Stirring bars on a hotplate follow a magnet that spins beneath it, and this part joins that magnet to the motor's shaft so that the field above is as strong as possible. The shaft is Ø6 mm and stands 8.5 mm out of the motor, with a flat 0.5 mm deep along its last 8 mm and a 0.6 mm chamfer at the tip; the magnet is brittle ferrite, Ø64 × 8 mm with two flats 44 mm apart and a countersunk central hole for an M4 × 12 screw, and its underside must run 5 mm above the shaft's tip, within a Ø72 mm opening. It turns at up to 1,500 rpm in a warm case, on a motor that draws 18 W and so gives at most 18 / 157 = 0.11 N m at that speed; 5,000 are needed a year.

The magnet's lower face needs a steel path for its flux, or part of the field is lost to the air below. So the hub is free-cutting steel, and its Ø62 mm flange, 4 mm thick, is that path. It is turned, with bore and flange cut in one chucking so that they run true, then slotted for the magnet and zinc plated.

The bore is 7 mm deep and the shaft's tip meets its floor, which sets the magnet's height without measuring and leaves 1.5 mm above the motor. The Ø6 bore goes 6.7 mm deep and the last 0.3 mm is only Ø5.8, which the shaft's chamfer clears: 0.3 mm below its tip the shaft is 6 − 2 × 0.3 = 5.4 mm across, a gap of 0.2 mm all round. A step 0.5 mm high would leave no gap, since the shaft is 6 − 2 × 0.1 = 5.8 mm across there too, and a slightly smaller chamfer would then hold the tip off the floor and the magnet too high. Above the floor, 5 mm of M4 thread takes the magnet's screw, which reaches 4 mm in and stays off the shaft.

An M4 set screw through the Ø16 boss bears on the shaft's flat. Two cheeks 2 mm high, 44.2 mm apart, turn the magnet by its flats, so the central screw only holds it down.

The part in CadQuery (millimetres):

```python
"""Rotor hub, magnet side up, with its lower face on z = 0 and the shaft's tip at z = 7.

HUB_LOW, SET_SCREW_Z, SHAFT_TOP and HUB_TOP are heights above the bench.
"""

import cadquery as cq

TAP_DRILL = {3: 2.5, 4: 3.3, 5: 4.2, 6: 5, 10: 8.5}
SHAFT_D = 6
SHAFT_TOP = 56
HUB_LOW, HUB_D, HUB_BOSS, HUB_TOP, SET_SCREW_Z = 49, 62, 16, 61, 52.5
MAGNET_D = 64
MAGNET_FLATS = 44
YOKE_T = 4
CHEEK_H = 2


def tap(body, holes):
    for mouth, way, thread, length, depth in holes:
        plane = cq.Plane(origin=mouth, normal=way)
        body = body.cut(cq.Workplane(plane).circle(thread / 2).extrude(length))
        body = body.cut(cq.Workplane(plane).circle(TAP_DRILL[thread] / 2).extrude(depth))
    return body


HUB_H, HUB_BORE, HUB_SLOT = HUB_TOP - HUB_LOW, SHAFT_TOP - HUB_LOW, MAGNET_FLATS + 0.2
HUB_TAPS = [
    ((0, 0, HUB_H), (0, 0, -1), 4, HUB_H - HUB_BORE, HUB_H - HUB_BORE),
    ((HUB_BOSS / 2, 0, SET_SCREW_Z - HUB_LOW), (-1, 0, 0), 4, 7, 8.5),
]
BREAK = 0.5

hub = (
    cq.Workplane("XZ")
    .polyline([
        (SHAFT_D / 2, 0),
        (HUB_BOSS / 2 - BREAK, 0),
        (HUB_BOSS / 2, BREAK),
        (HUB_BOSS / 2, HUB_H - YOKE_T),
        (HUB_D / 2, HUB_H - YOKE_T),
        (HUB_D / 2, HUB_H + CHEEK_H),
        (0, HUB_H + CHEEK_H),
        (0, HUB_BORE),
        (SHAFT_D / 2 - 0.1, HUB_BORE),
        (SHAFT_D / 2 - 0.1, HUB_BORE - 0.3),  # a step low enough for the shaft's chamfer to clear
        (SHAFT_D / 2, HUB_BORE - 0.3),
    ])
    .close()
    .revolve(360, (0, 0, 0), (0, 1, 0))
)

# the cheeks turn the magnet by its flats
hub = hub.cut(
    cq.Workplane("XY", origin=(0, 0, HUB_H))
    .box(MAGNET_D, HUB_SLOT, CHEEK_H, centered=(True, True, False))
)
hub = tap(hub, HUB_TAPS)

result = hub
```
